Over the bulb of a reading lamp stands a frame that carries the shade, about 0.25 kg, on a stud brazed to its top; the shade's seat is 169 mm above the frame's feet, and the stud's base takes up the last 6.5 mm. Below, the frame springs outward into two upright slots 3.5 mm wide in faces 59.6 mm apart, where notches 10.2 mm wide and 2.8 high must hold its feet down. A locking sleeve with a 9.3 mm bore slides on each leg and must not get lost. The bulb is 60 mm across at height 106, its top is at 136, and it must lift 25 mm to come out with the frame in place. The frame gets hot near the bulb. Annual quantity: 2,000.

One length of 5 mm S355 wire, bent on a wire bender, gives a stiff frame that casts little shadow. The wire is wider than the slots, so each leg sits on two edges, and they sit 56 mm apart between centres to suit. A frame bent to that shape would not press outward at all, so the program draws it free: each side leans out 1° from its top corner, which sets each foot 3 mm further out, 62 mm apart between centres. The legs are squeezed together to go in, and spring into the slots, where each presses with about 11 N. Each foot must move in 6.5 mm: 3 to its seat, and 3.5 more to pass the slot's face. Squeezed 50 mm above the feet, that takes about 30 N and stresses the wire to 280 N/mm², against a yield of 355. A lean of 3° would need 12 mm and 520 N/mm², and the frame would stay bent.

Above the socket the seated frame widens to at least 86 mm between centres, which leaves at least 10.5 mm on each side of the bulb. The underside of the top is at 162.5 mm, 26.5 over the bulb, so the bulb can be unscrewed inside the frame. All bends have a 30 mm radius, and one tool makes them.

The feet are headed to 10.5 mm across and 2.5 high. In the plane of the slot's face they measure 9.9 mm, so they enter the notches and are held down. They also keep the sleeves on the legs, so the sleeves are threaded on before heading.

CAD program (CadQuery, mm):

```python
"""Harp."""

import cadquery as cq

NECK_TOP = 12.5
CUP_FLOOR = 3
DISH_T = 0.76
SLEEVE_L = 53
CROWN_H = 2
CUP_Z = NECK_TOP + DISH_T
CROWN_Z = CUP_Z + CUP_FLOOR + SLEEVE_L
SADDLE_Z = CROWN_Z + CROWN_H
SLOT_LOW = 14
FRAME_D, HARP_BEND, HARP_LEG, HARP_NECK, HARP_BOW, HARP_BELLY = 5, 30, 28, 55, 43, 90
HARP_FREE = 3  # each foot is bent so much further out than it sits, to spring into its slot
FOOT_D = 10.5
FOOT_H = 2.5
STUD_BASE_H = 6.5
FINIAL_H = 11.5
SHADE_Z = 72
SHADE_H = 196
SPIDER_T = 2.28
SPIDER_Z = SHADE_Z + SHADE_H - FINIAL_H - SPIDER_T  # this leaves 26.5 over the bulb to unscrew it inside the harp
HARP_H = SPIDER_Z - STUD_BASE_H + FRAME_D / 2 - SADDLE_Z - SLOT_LOW
FOOT_PLANE = cq.Plane(cq.Vector(HARP_LEG + HARP_FREE, 0, 0), cq.Vector(0, 1, 0), cq.Vector(-HARP_FREE, 0, HARP_H))  # square to the leaning leg


def harp_line():
    seated = [(HARP_LEG, 0), (HARP_LEG, HARP_NECK), (HARP_BOW, HARP_BELLY), (HARP_BOW, HARP_H)]
    half = [(x + HARP_FREE * (1 - z / HARP_H), z) for x, z in seated]  # free, each side leans out from its top corner
    points = half + [(-x, z) for x, z in half[::-1]]
    return cq.Wire.makePolygon([cq.Vector(x, 0, z) for x, z in points]).fillet(HARP_BEND)


def bent_wire(line):
    return (
        cq.Workplane(FOOT_PLANE)
        .circle(FRAME_D / 2)
        .sweep(line, transition="transformed")
    )


feet = cq.Workplane(FOOT_PLANE).circle(FOOT_D / 2).extrude(FOOT_H).mirror("YZ", union=True)
harp = bent_wire(harp_line()).union(feet)

result = harp
```
